The load current of each contactor pole has to make the field that blows out its own arc. Design the series coil: about 690 ampere-turns at 250 A continuous, with 2 kA at a hard break.

Datum: the core's axis at the middle of the pole. x is up the panel, y across, z outward.

- Core sleeve: 41.7 mm outside diameter, along y.
- Steel pole plates: inner faces at y ±27.3. Below z 0 they lie wholly above x −13, which leaves the way to the line terminal open. They are insulated from the pole; stay 6 mm away.
- Arc horn, around the coil: inner faces at x ±38 and z 37. The coil's end joins it at x −38, with an M6 bolt from outside at y 0, z −27.
- Line terminal, 18 mm wide: front face at z −42, M6 bolt at x −28, y −34.

Seen from the −y side, current from the line must go round clockwise, or the arc is driven back onto the contacts.

Bare parts in 40 °C air; 2,000 a year.

690 / 250 gives 2.75 turns, and the odd three-quarters brings the end round to the horn's bolt. The coil is one tinned copper bar, 14 × 7 mm, which carries 250 / 98 = 2.6 A/mm². Its turns are about 485 mm long and have some 85 µΩ at 20 °C. Hot, at about 90 °C, they have 108 µΩ, so they lose 250² × 108 µΩ = 7 W.

The bar is wound on edge. With its 14 mm side along the axis and the same gaps, the winding would be about 65 mm long, and the plates are 54.6 mm apart. On edge it takes 39 mm and stays nearly 8 mm from the plates' faces.

The mean radius is 28 mm. That gives a 42 mm bore for the sleeve and 3 mm to the horn's legs. The outer edge stretches by 7 / 28 = 25 %, which soft copper takes. A pitch of 11.5 mm leaves 4.5 mm of air between turns, so they need no covering.

Both ends bend the easy way, flat onto their neighbours. The line end has a clearance hole; the horn end is tapped M6, because no nut could be reached inside the arch.

CAD program (CadQuery, mm):

```python
"""Blowout coil. Bar wound on edge, clockwise from the line terminal, so that its field drives the arc off the contacts."""

import cadquery as cq

CLEAR = {3: 3.4, 5: 5.5, 6: 6.6, 8: 9, 10: 11, 16: 17.5}  # ISO 273 clearance holes
BLOWOUT = (345, 221)
HORN_T = 6
HORN_X = 44
TURN_W, TURN_T, TURN_R, TURNS, TURN_PITCH, LEAD_R = 14, 7, 28, 2.75, 11.5, 5.5  # the turns stay 6 mm and more from the pole plates
LEAD_Y, LEAD_END, TAIL_END = -16, -45, -9
BASE_Z = (152, 179)
LINE_BOLT_Y = -34

LEAD_Z = BASE_Z[1] - BLOWOUT[1]

last = LEAD_Y + TURNS * TURN_PITCH

helix = cq.Wire.makeHelix(TURN_PITCH, TURNS * TURN_PITCH, TURN_R)
turns = (
    cq.Workplane("XZ")
    .center(TURN_R, 0)
    .rect(TURN_W, TURN_T)
    .sweep(helix, isFrenet=True)
)
coil_plane = cq.Plane(origin=(0, LEAD_Y, 0), xDir=(-1, 0, 0), normal=(0, 1, 0))
turns = cq.Workplane(obj=turns.val().moved(coil_plane.location))

lead_y = LEAD_Y + TURN_T / 2
lead = (
    cq.Workplane("YZ", origin=(-TURN_R - TURN_W / 2, 0, 0))
    .polyline([
        (LEAD_END, LEAD_Z),
        (lead_y, LEAD_Z),
        (lead_y, 0),
        (lead_y - TURN_T, 0),
        (lead_y - TURN_T, LEAD_Z + TURN_T),
        (LEAD_END, LEAD_Z + TURN_T),
    ])
    .close()
    .extrude(TURN_W)
    .edges(cq.selectors.NearestToPointSelector((-TURN_R, lead_y, LEAD_Z)))
    .fillet(LEAD_R + TURN_T)
    .edges(cq.selectors.NearestToPointSelector((-TURN_R, lead_y - TURN_T, LEAD_Z + TURN_T)))
    .fillet(LEAD_R)
)

tail_x, tail_y = HORN_T - HORN_X, last + TURN_T / 2
tail = (
    cq.Workplane("XY", origin=(0, 0, -TURN_R - TURN_W / 2))
    .polyline([
        (0, tail_y),
        (tail_x, tail_y),
        (tail_x, TAIL_END),
        (tail_x + TURN_T, TAIL_END),
        (tail_x + TURN_T, tail_y - TURN_T),
        (0, tail_y - TURN_T),
    ])
    .close()
    .extrude(TURN_W)
    .edges(cq.selectors.NearestToPointSelector((tail_x, tail_y, -TURN_R)))
    .fillet(LEAD_R + TURN_T)
    .edges(cq.selectors.NearestToPointSelector((tail_x + TURN_T, tail_y - TURN_T, -TURN_R)))
    .fillet(LEAD_R)
)

line_hole = (
    cq.Workplane("XY", origin=(-TURN_R, LINE_BOLT_Y, LEAD_Z))
    .circle(CLEAR[6] / 2)
    .extrude(TURN_T)
)
coil_hole = (
    cq.Workplane("YZ", origin=(-HORN_X, 0, 1 - TURN_R))
    .circle(6 / 2)
    .extrude(HORN_T + TURN_T)
)

result = turns.union(lead).union(tail).cut(line_hole).cut(coil_hole)
```
